A suction head lifts woven sacks of up to 40 kg, and this part seals its rigid rim to the cloth. The rim is flat, 330 x 200 mm outside and 290 x 160 mm inside, with fully round ends. The space inside is held 30 kPa below room pressure, which presses head and sack together with 1,230 N. The cloth has folds and sewn seams a few millimetres high. The head lands up to 400 times an hour, in flour and cement dust at 0 to 40 °C. The seal wears and is replaced on site. 200 a year for new machines.

Cloth with seams cannot meet a hard rim without leaking, so the lip has to give way locally. Closed-cell foam does that, and air cannot pass through it from the side. I make it 15 mm thick, several times the height of a seam.

Its plan follows the rim exactly: a band 20 mm wide with round ends and no corners where folds would gather. The band's area is 16,500 mm², so 1,230 N press it with 0.075 MPa, and it must spring back from that at every sack. It is glued on, with no screw heads to touch the cloth. It is cut from sheet in one piece by laser, which makes spares from the same outline.

The model, in FreeCAD:

```python
"""Suction lip."""

import FreeCAD as App
import Part
from FreeCAD import Vector

CUP = (330, 200, 46)
CUP_WALL = 20
LIP_T = 15
CUP_MOUTH = (CUP[0] - 2 * CUP_WALL, CUP[1] - 2 * CUP_WALL)


def slot_wire(length, width):
    r = width / 2
    x = length / 2 - r
    return Part.Wire([
        Part.LineSegment(Vector(-x, -r, 0), Vector(x, -r, 0)).toShape(),
        Part.Arc(Vector(x, -r, 0), Vector(x + r, 0, 0), Vector(x, r, 0)).toShape(),
        Part.LineSegment(Vector(x, r, 0), Vector(-x, r, 0)).toShape(),
        Part.Arc(Vector(-x, r, 0), Vector(-x - r, 0, 0), Vector(-x, -r, 0)).toShape(),
    ])


def lip_blank():
    outer = Part.Face(slot_wire(*CUP[:2]))
    mouth = Part.Face(slot_wire(*CUP_MOUTH))
    return outer.cut(mouth).Faces[0]


lip = lip_blank().extrude(Vector(0, 0, LIP_T))

result = lip
Part.show(result)
```
